- Sits between an elastic steering bushing and the aluminium boss of a skateboard truck, and keeps the bushing's end from spreading.
- Pin through the middle: 9.53 mm.
- Boss: a flat face at right angles to the pin, at least 20 mm across.
- Bushing: its end is 23.5 mm across with a 2 mm corner radius.
- The swinging ring above comes low at full lean, so nothing may stand more than 4 mm above the boss.
- Load: 880 N along the pin in a landing, plus the squeeze of the adjusting nut.
- Damp and grit; 40,000 a year.

The bushing needs a flat floor and a low rim round it, which is a shallow stamped cup. Steel DC01, 1.5 mm thick, draws easily to this shape; zinc plating protects it from damp.

The cup is 27 mm across outside and about 24 mm inside the rim, so the 23.5 mm bushing drops in with about 0.25 mm a side and is held as soon as it bulges. The inside corner has a 2 mm radius, the same as the bushing's edge, so the plastic beds on floor and corner together.

The rim stands 3.2 mm above the boss, inside the 4 mm allowed. That leaves a cup 1.7 mm deep. The 9.8 mm hole slips over the pin with 0.27 mm of play.

The part in FreeCAD (millimetres):

```python
"""Deck washer."""

import FreeCAD as App
import Part
from FreeCAD import Vector

WASHER_R = 2
WASHER_T = 1.5
WASHER_HOLE_D = 9.8
DECK_WASHER_D = 27
DECK_WASHER_H = 3.2
d = DECK_WASHER_D
height = DECK_WASHER_H


def rounded_cylinder(radius, z, fillet):
    cylinder = Part.makeCylinder(radius, d, Vector(0, 0, z))
    bottom = [e for e in cylinder.Edges if abs(e.CenterOfMass.z - z) < 1e-6]
    return cylinder.makeFillet(fillet, bottom)


outer = rounded_cylinder(d / 2, 0, WASHER_R + WASHER_T)
inner = rounded_cylinder(d / 2 - WASHER_T, WASHER_T, WASHER_R)
cup = outer.cut(inner)

washer = cup.common(Part.makeBox(2 * d, 2 * d, height, Vector(-d, -d, 0)))
hole = Part.makeCylinder(WASHER_HOLE_D / 2, height + 2, Vector(0, 0, -1))

result = washer.cut(hole)
Part.show(result)
```
